- Job: front end of a servo motor. It bolts to the machine, holds the front bearing and seal, and centres the stator. 30,000 a year.
- Datum: mounting face, rearward positive; angles from one flat of the body.
- Machine: 130 mm square flange, pilot 110 h7 × 6 forward, four M8 on a 145 circle at 45°, inserted from behind.
- Bearing: 52 outside, stations 5 to 20; 1,205 N across, 200 N along. A ring with four M3 screws on a 62 circle at 0° presses its rear face.
- Lip seal: 40 outside, 7 wide, ahead of the bearing.
- Stator: octagon 130 across flats from station 29, with a 116 round spigot 2.5 long in front. Windings reach forward to station 15, between 78 and 114 diameter.
- Four M5 tie bolts from the front on a 126 circle at 22.5°; a 7 mm sleeve round the first enters 4 mm.
- Coolant spray; warms by about 60 K.

The part joins a machined bearing seat to a hollow shell, so it is die-cast in A380, and its fits and end faces are turned. Draft is 1° outside and 2.2° in the winding room, with 0.5 mm of stock on the flat faces that are machined.

The flange is 6.5 mm thick, and bosses carry the M8 holes to 12 mm. A scallop behind each boss gives the key room. Tie-bolt heads sink into holes 9 mm deep, so a 5 mm head lies 4 mm below the mounting face.

The bearing seat is 0.03 mm under the ring. Since heat opens aluminium by about that much, the hub stops at station 19.85 and leaves the ring 0.15 mm proud for the clamp. Eight ribs tie the hub to the wall and end at 12.5, clear of the windings.

The room is 121 mm across flats. Only four lands and the bolt bosses reach in to the 116.03 mm register, so little metal is turned there.

The part in build123d (millimetres):

```python
"""Front housing."""

import math
from functools import cache
from build123d import *

FRAME = 130  # across the flange, and across the flats of the body
CORNER_R = 1.5
FLANGE_T, FLANGE_CUT = 6.5, 15
FLANGE_BREAK, FACE_RING_BREAK = 0.3, 0.25  # on the edges that a hand meets
PILOT_D, PILOT_H = 110, 6  # 130 frame: pilot h7, four M8 on a 145 circle
MOUNT_PCD, MOUNT_HOLE, MOUNT_BOSS_D, MOUNT_BOSS_H = 145, 9, 17, 12
KEY_ROOM_D, BLEND_R, EDGE_R = 19, 1.5, 1  # the scallop behind each boss; the flange's inside and outside rounds
FACE_RING_D, FACE_RING_W, FACE_RING_DEPTH = 65, 4, 0.5
SCREW_PCD = 126
TIE_ANGLE = 22.5
TIE_HOLE = 5.5
TIE_HEAD_HOLE = 9
TIE_SEAT = 9
SLEEVE_D = 7
SLEEVE_SEAT = 5
REGISTER_D, REGISTER_PLAY, REGISTER_DEPTH = 116, 0.03, 3  # the stator's round spigot centres in it
CHAMFER = 0.5
SEAT_GRIP = 0.03
STOCK = 0.5  # on machined faces
OUTER_DRAFT, INNER_DRAFT, BOSS_DRAFT = 1, 2.2, 3.5
ROOM_AF, ROOM_R, CORNER_BOSS_D, RIB_W = 121, 3, 11, 3
LAND_R, LAND_W, LAND_FOOT = 57.4, 18, 26  # four lands carry the register
ROOT_R = 1.2
FRONT_L = 29
FRONT_SHELF, FRONT_FLOOR, FRONT_FLOOR_D, FRONT_RIB_TOP = 5, -1.5, 101, 12.5
FRONT_HUB_D = 60
HUB_POCKETS, HUB_POCKET_R, HUB_POCKET_FLOOR, HUB_LAND_W = 8, (22, 24.9), -2.5, 4  # cored between the lands of the bearing's shoulder
SEAL_D = 40
SEAL_SEAT = 1.3
SEAL_STOP_D = 36
SEAL_STOP_END = 3
FRONT_BEARING = (25, 33.6, 52, 15)  # 6205: bore, inner ring, outside, width
FRONT_BEARING_AT, FRONT_RELIEF_D = 5, 46
CLAMP_NIP = 0.15
CLAMP_PCD = 62
CLAMP_BOSS_D = 6
CLAMP_THREAD = (3, 0.5, 9, 10.5)
DRILL_POINT = 140


def polar(radius, angle):
    return (radius * math.cos(math.radians(angle)), radius * math.sin(math.radians(angle)))


def circle_of(diameter, count, first):
    return [polar(diameter / 2, first + 360 * k / count) for k in range(count)]


def slope(angle):
    return math.tan(math.radians(angle))


MOUNT_POINTS = circle_of(MOUNT_PCD, 4, 45)
TIE_POINTS = circle_of(SCREW_PCD, 4, TIE_ANGLE)
SLEEVE_POINT = TIE_POINTS[0]
CLAMP_POINTS = circle_of(CLAMP_PCD, 4, 0)


def level(z):
    return Plane.XY.offset(z)


def half_section(points):
    """A closed outline of (radius, z), to be revolved."""
    with BuildSketch(Plane.XZ) as section:
        Polygon(*points, align=None)
    return section.sketch


def octagon(across, radius, z=0):
    with BuildSketch(level(z)) as outline:
        RegularPolygon(across / 2, 8, major_radius=False, rotation=22.5)
        fillet(outline.vertices(), radius)
    return outline.sketch


def room_outline(z, first_land):
    """The room round the coil ends, with a boss for each tie bolt and a land on every second wall."""
    wall = ROOM_AF / 2
    with BuildSketch(level(z)) as outline:
        RegularPolygon(wall, 8, major_radius=False, rotation=22.5)
        with PolarLocations(0, 4, start_angle=first_land):
            Polygon((wall, -LAND_FOOT / 2), (wall, LAND_FOOT / 2), (LAND_R, LAND_W / 2), (LAND_R, -LAND_W / 2), align=None, mode=Mode.SUBTRACT)
        with Locations(*TIE_POINTS):
            Circle(CORNER_BOSS_D / 2, mode=Mode.SUBTRACT)
        fillet(outline.vertices(), ROOM_R)
    return outline.sketch


def register_profile(face, way):
    """The seat for a round end of the stack, from the joint face into the housing."""
    radius, floor = (REGISTER_D + REGISTER_PLAY) / 2, face + way * REGISTER_DEPTH
    return [(radius + 0.3, face), (radius, face + way * CHAMFER), (radius, floor), (LAND_R - 1, floor)]


def peg(diameter, start, end, draft):
    """A cone from z = start, where it has that diameter, to z = end; it narrows by the draft."""
    narrow = diameter / 2 - abs(end - start) * slope(draft)
    with BuildPart() as cone:
        revolve(half_section([(0, start), (diameter / 2, start), (narrow, end), (0, end)]), Axis.Z)
    return cone.part


def stepped_hole(*steps, mouth=0.3):
    """A hole down from z = 0 through steps of (diameter, depth), with a chamfered mouth."""
    points, top = [(0, 0), (steps[0][0] / 2 + mouth, 0)], mouth
    for diameter, depth in steps:
        points += [(diameter / 2, -top), (diameter / 2, -depth)]
        top = depth
    with BuildPart() as hole:
        revolve(half_section([*dict.fromkeys(points), (0, -top)]), Axis.Z)
    return hole.part


def tapped_hole(thread, pitch, length, depth):
    """A blind thread down from z = 0, with the drill's run-out and point."""
    core = (thread - pitch) / 2
    with BuildPart() as hole:
        add(stepped_hole((thread, length), mouth=0.2))
        revolve(half_section([(0, 0), (core, 0), (core, -depth), (0, -depth - core / slope(DRILL_POINT / 2))]), Axis.Z)
    return hole.part


def edges_at(part, z):
    return part.edges().filter_by(lambda edge: abs((edge @ 0).Z - z) + abs((edge @ 0.5).Z - z) < 1e-4)


FRONT_SEAT_D, FRONT_SEAT_END = FRONT_BEARING[2] - SEAT_GRIP, FRONT_BEARING_AT + FRONT_BEARING[3]
FRONT_HUB_TOP, FRONT_HUB_FACE = FRONT_SEAT_END - CLAMP_NIP, (CLAMP_PCD + CLAMP_BOSS_D) / 2 + 1.5
FRONT_REGISTER = register_profile(FRONT_L, -1)
SEAL_BORE = [(SEAL_D / 2 + 0.3, -PILOT_H), (SEAL_D / 2, -PILOT_H + 0.8), (SEAL_D / 2, SEAL_SEAT), (SEAL_STOP_D / 2, SEAL_SEAT)]
FRONT_BORE = [
    (FRONT_SEAT_D / 2 + CHAMFER, FRONT_HUB_TOP), (FRONT_SEAT_D / 2, FRONT_HUB_TOP - CHAMFER), (FRONT_SEAT_D / 2, FRONT_BEARING_AT),
    (FRONT_RELIEF_D / 2, FRONT_BEARING_AT), (FRONT_RELIEF_D / 2, SEAL_STOP_END), (SEAL_STOP_D / 2, SEAL_STOP_END), (SEAL_STOP_D / 2, SEAL_SEAT)]
PILOT_PROFILE = [(PILOT_D / 2 - 1, -PILOT_H), (PILOT_D / 2, -PILOT_H + 1), (PILOT_D / 2, 0)]


def hub_pockets():
    with BuildPart() as pockets:
        with BuildSketch(level(FRONT_BEARING_AT + STOCK)) as ring:
            Circle(HUB_POCKET_R[1])
            Circle(HUB_POCKET_R[0], mode=Mode.SUBTRACT)
            with PolarLocations(HUB_POCKET_R[0], HUB_POCKETS, start_angle=180 / HUB_POCKETS):
                Rectangle(2 * HUB_LAND_W, HUB_LAND_W, mode=Mode.SUBTRACT)
            fillet(ring.vertices(), 1)
        extrude(amount=FRONT_BEARING_AT + STOCK - HUB_POCKET_FLOOR, dir=(0, 0, -1), taper=BOSS_DRAFT)
        fillet(edges_at(pockets, HUB_POCKET_FLOOR), 0.5)
    return pockets.part


def front_room():
    """The room for the front coil ends."""
    with BuildPart() as room:
        extrude(room_outline(FRONT_L + STOCK, 0), amount=FRONT_L + STOCK - FRONT_SHELF, dir=(0, 0, -1), taper=INNER_DRAFT)
        add(peg(FRONT_FLOOR_D, FRONT_SHELF, FRONT_FLOOR, BOSS_DRAFT + 1))
        add(peg(FRONT_HUB_D + 2, FRONT_FLOOR, FRONT_HUB_TOP + STOCK, INNER_DRAFT), mode=Mode.SUBTRACT)
        with Locations(*CLAMP_POINTS):
            add(peg(CLAMP_BOSS_D + 1.7, FRONT_FLOOR, FRONT_HUB_TOP + STOCK, INNER_DRAFT), mode=Mode.SUBTRACT)
        with BuildSketch(level(FRONT_FLOOR)):
            with PolarLocations((FRONT_HUB_D + ROOM_AF) / 4, 8):
                Rectangle((ROOM_AF - FRONT_HUB_D) / 2 + 6, RIB_W + 1)
        extrude(amount=FRONT_RIB_TOP - FRONT_FLOOR, taper=INNER_DRAFT + 0.3, mode=Mode.SUBTRACT)
        shelf = [edge for edge in edges_at(room, FRONT_SHELF) if math.hypot((edge @ 0.5).X, (edge @ 0.5).Y) > FRONT_FLOOR_D / 2 + 0.1]
        fillet([*shelf, *edges_at(room, FRONT_FLOOR)], ROOT_R)
    return room.part


def flange_outline(inset=0):
    with BuildSketch(level(-STOCK)) as outline:
        Rectangle(FRAME - 2 * inset, FRAME - 2 * inset)
        chamfer(outline.vertices(), FLANGE_CUT - inset * (2 - math.sqrt(2)))
        fillet(outline.vertices(), 2 * CORNER_R - inset)
    return outline.sketch


def front_shell():
    with BuildPart() as shell:
        extrude(octagon(FRAME, CORNER_R, -STOCK), amount=FRONT_L + 2 * STOCK, taper=OUTER_DRAFT)
    return shell.part


def mount_bosses():
    """Each is round outside, and runs straight into the wall."""
    with BuildPart() as bosses:
        with BuildSketch(level(FLANGE_T - BLEND_R)):
            with PolarLocations((MOUNT_PCD - MOUNT_BOSS_D) / 2, 4, start_angle=45):
                SlotCenterToCenter(MOUNT_BOSS_D, MOUNT_BOSS_D)
        extrude(amount=MOUNT_BOSS_H - FLANGE_T + BLEND_R, taper=BOSS_DRAFT)
        fillet(edges_at(bosses, MOUNT_BOSS_H), EDGE_R)
    return bosses.part


def flange_blends():
    """The rounds from the flange's back up the bosses and the wall; they end where the flange's own edge begins."""
    with BuildPart() as blends:
        Box(2 * FRAME, 2 * FRAME, FLANGE_T, align=(Align.CENTER, Align.CENTER, Align.MIN))
        add([front_shell(), mount_bosses()])
        fillet(blends.faces().filter_by_position(Axis.Z, FLANGE_T - 0.01, FLANGE_T + 0.01)[0].inner_wires().edges(), BLEND_R)
        extrude(flange_outline(EDGE_R), amount=FLANGE_T + STOCK + BLEND_R + 1, taper=OUTER_DRAFT, mode=Mode.INTERSECT)
    return blends.part


@cache
def front_casting():
    with BuildPart() as casting:
        extrude(flange_outline(), amount=FLANGE_T + STOCK, taper=OUTER_DRAFT)
        fillet(edges_at(casting, FLANGE_T), EDGE_R - 0.1)
        add([front_shell(), mount_bosses()])
        add(flange_blends())
        add(peg(PILOT_D + 2 * STOCK + 0.5, -STOCK, -PILOT_H - STOCK, INNER_DRAFT))
        with Locations(*MOUNT_POINTS):
            add(peg(KEY_ROOM_D, FRONT_L + STOCK, MOUNT_BOSS_H, OUTER_DRAFT + 0.2), mode=Mode.SUBTRACT)
            add(peg(MOUNT_HOLE - STOCK, MOUNT_BOSS_H, -STOCK, INNER_DRAFT), mode=Mode.SUBTRACT)
        add(front_room(), mode=Mode.SUBTRACT)
        # cored bores
        add(peg(SEAL_D - 2 * STOCK, -PILOT_H - STOCK, SEAL_SEAT - STOCK, BOSS_DRAFT + 0.5), mode=Mode.SUBTRACT)
        add(peg(FRONT_BEARING[2] - STOCK, FRONT_HUB_TOP + STOCK, FRONT_BEARING_AT + STOCK, INNER_DRAFT), mode=Mode.SUBTRACT)
        add(peg(FRONT_RELIEF_D - 2 * STOCK, FRONT_BEARING_AT + STOCK, SEAL_STOP_END + STOCK, 5), mode=Mode.SUBTRACT)
        add(peg(SEAL_STOP_D - 2 * STOCK, SEAL_STOP_END + STOCK, SEAL_SEAT - STOCK, 5), mode=Mode.SUBTRACT)
        add(hub_pockets(), mode=Mode.SUBTRACT)
        with Locations(*TIE_POINTS):
            add(peg(TIE_HEAD_HOLE - STOCK, -STOCK, TIE_SEAT - STOCK, BOSS_DRAFT), mode=Mode.SUBTRACT)
            add(peg(TIE_HOLE - 0.3, FRONT_L + STOCK, TIE_SEAT - STOCK, INNER_DRAFT), mode=Mode.SUBTRACT)
    return casting.part


with BuildPart() as housing:
    add(front_casting())
    split(bisect_by=level(FRONT_L), keep=Keep.BOTTOM)
    revolve(half_section([(0, -2 * PILOT_H), (0, -PILOT_H), *PILOT_PROFILE, (FRAME, 0), (FRAME, -2 * PILOT_H)]), Axis.Z, mode=Mode.SUBTRACT)
    chamfer(housing.faces().filter_by_position(Axis.Z, -0.01, 0.01).sort_by(SortBy.AREA)[-1].outer_wire().edges(), FLANGE_BREAK)
    revolve(half_section([(0, -PILOT_H), *SEAL_BORE, *FRONT_BORE[-2::-1], (FRONT_HUB_FACE, FRONT_HUB_TOP), *FRONT_REGISTER[::-1], (0, FRONT_L)]), Axis.Z, mode=Mode.SUBTRACT)
    with Locations(*[(*point, FRONT_HUB_TOP) for point in CLAMP_POINTS]):
        add(tapped_hole(*CLAMP_THREAD), mode=Mode.SUBTRACT)
    flank = [(FACE_RING_W / 2 + FACE_RING_BREAK, 0), (FACE_RING_W / 2, FACE_RING_BREAK), (FACE_RING_W / 2, FACE_RING_DEPTH)]
    revolve(half_section([(FACE_RING_D / 2 + side * x, z - PILOT_H) for side in (1, -1) for x, z in flank[::side]]), Axis.Z, mode=Mode.SUBTRACT)
    with Locations(*[Location(point, (180, 0, 0)) for point in MOUNT_POINTS]):
        add(stepped_hole((MOUNT_HOLE, MOUNT_BOSS_H)), mode=Mode.SUBTRACT)
    with Locations(*[(*point, MOUNT_BOSS_H) for point in MOUNT_POINTS]):
        CounterSinkHole(MOUNT_HOLE / 2, MOUNT_HOLE / 2 + FLANGE_BREAK, depth=MOUNT_BOSS_H, counter_sink_angle=90)
    with Locations(*[Location(point, (180, 0, 0)) for point in TIE_POINTS]):
        add(stepped_hole((TIE_HEAD_HOLE, TIE_SEAT), (TIE_HOLE, FRONT_L)), mode=Mode.SUBTRACT)
    with Locations((*SLEEVE_POINT, FRONT_L)):
        add(stepped_hole((SLEEVE_D, SLEEVE_SEAT)), mode=Mode.SUBTRACT)

result = housing.part
```
